Blocks stand between the steel clamps of a transformer core and the insulating rings on the ends of its coils. Through them, tie rods press the coils together. One block is to suit every place.

- Gap from clamp to ring: 70 mm.
- Clamp: a flat flange from 123 to 183 mm from the core's middle plane.
- Core beside the blocks: stepped. Its face is 120 mm from that plane up to 35 mm from the coil's axis, 112 mm up to 55 mm, and at most 103 mm beyond.
- Places at each coil end: two on each side of the core, 153 mm from the plane and 88 mm to each side of the coil's axis; a fifth on the high-voltage side, on the axis, 162 mm from the plane.
- Lead bars on the low-voltage side reach 40 mm to each side of the axis.
- Ring: oil slots go through it. On the low-voltage side one cuts a corner of 620 mm² from each block's seat.
- Load: four rods of 17 kN press on six blocks along the low-voltage clamp, 11.3 kN each, for decades.
- The clamp is earthed and the coil is live at 6 kV. Oil, up to 100 °C.
- 6000 a year.

The block is a short column that must also insulate, because it joins an earthed clamp to the end of a 6 kV coil. Densified wood does both in hot oil. A plain square block needs only saw cuts, which suits 6000 a year, and any of its four sides can face the core.

The side of 56 mm comes from the clamp's 60 mm flange: centred at 153 mm, the block has 2 mm to spare at each edge and stands 14 mm off the core's nearest corner. It also clears the lead bars by 20 mm. The fifth block, further out, overhangs the flange by 7 mm and still has 49 mm under it.

The most loaded blocks are on the low-voltage side, where two share what three carry opposite. There the pressure is 11,300/56² = 3.6 MPa in the block, and 11,300/(56² - 620) = 4.5 MPa on the ring, where an oil slot takes a corner of the seat. Both are low for this wood.

The height of 70 mm fills the gap, so the rods' force goes straight into the ring.

The model, in FreeCAD:

```python
"""End block, about its own upright axis, with its foot on z = 0."""

import FreeCAD as App
import Part
from FreeCAD import Vector

PACKETS = ((240, 70), (220, 118), (200, 150), (170, 182), (140, 206), (110, 224), (70, 240))  # strip width, stack over it
YOKE_H = PACKETS[0][0]
WINDOW_H = 760
CORE_Z = 135
YOKE_PITCH = WINDOW_H + YOKE_H
CORE_MID = CORE_Z + YOKE_H + WINDOW_H / 2
CLAMP_H = 160
CLAMP_OUT = 20
CLAMP_PITCH = YOKE_PITCH + 2 * CLAMP_OUT
LOW_CLAMP_Z = CORE_MID - CLAMP_PITCH / 2
COIL_H = 700
COIL_Z = CORE_MID - COIL_H / 2
END_RING_T = 20
BLOCK_W = 56
BLOCK_H = COIL_Z - END_RING_T - LOW_CLAMP_Z - CLAMP_H / 2
length = BLOCK_W
width = BLOCK_W
height = BLOCK_H

result = Part.makeBox(length, width, height, Vector(-length / 2, -width / 2, 0))
Part.show(result)
```
